A pinion is drawn into a hollow carrier by one M5 screw. The carrier's bore runs right through, so the screw needs something at the far end to pull on.

- Carrier: bore Ø15 with a 5 mm keyway along it, opening into a recess Ø21 and 2.5 mm deep at the far face. That face is the datum.
- The pinion's shank fills the bore up to 8 mm below the face; the screw ends 0.5 mm below it.
- Another shaft's end turns 0.5 mm above the face, so nothing may stand proud.
- The screw clamps with about 6 kN.
- The far face can't be reached when the screw is tightened.
- 600 a year, in grease.

This is a flanged bush with an M5 thread, turned from C45 bar in one holding. The flange is Ø20 and 2.5 mm thick, so it lies flush in the recess and clears the shaft above. It takes the whole pull: round the Ø15 edge, less the 5 mm that the keyway leaves open, 6,000 / ((π × 15 − 5) × 2.5) = 57 MPa in shear.

The shank reaches 7.5 mm down, half a millimetre short of the pinion. It must not touch, or the screw would clamp the nut against the pinion and leave the pinion loose in the carrier. The screw engages 7 mm of thread, 1.4 times its diameter.

Nobody can hold the nut during tightening, so its Ø14.97 shank is bonded in the bore beforehand. That saves a flat or a second key.

The model, in FreeCAD:

```python
"""Pinion nut."""

import FreeCAD as App
import Part
from FreeCAD import Vector

SLIDE = 0.03
PINION_SHANK = 15
PINION_NUT_D = 20
PINION_NUT_T = 2.5
PINION_NUT_L = 7.5

shank = Part.makeCylinder((PINION_SHANK - SLIDE) / 2, PINION_NUT_L - PINION_NUT_T, Vector(0, 0, -PINION_NUT_L))
underside = [e for e in shank.Edges if abs(e.CenterOfMass.z + PINION_NUT_L) < 1e-6]
shank = shank.makeChamfer(0.4, underside)

flange = Part.makeCylinder(PINION_NUT_D / 2, PINION_NUT_T, Vector(0, 0, -PINION_NUT_T))
top = [e for e in flange.Edges if abs(e.CenterOfMass.z) < 1e-6]
flange = flange.makeChamfer(0.3, top)

bore = Part.makeCylinder(5 / 2, PINION_NUT_L + 2, Vector(0, 0, -PINION_NUT_L - 1))

piece = shank.fuse(flange).cut(bore).removeSplitter()

result = piece
Part.show(result)
```
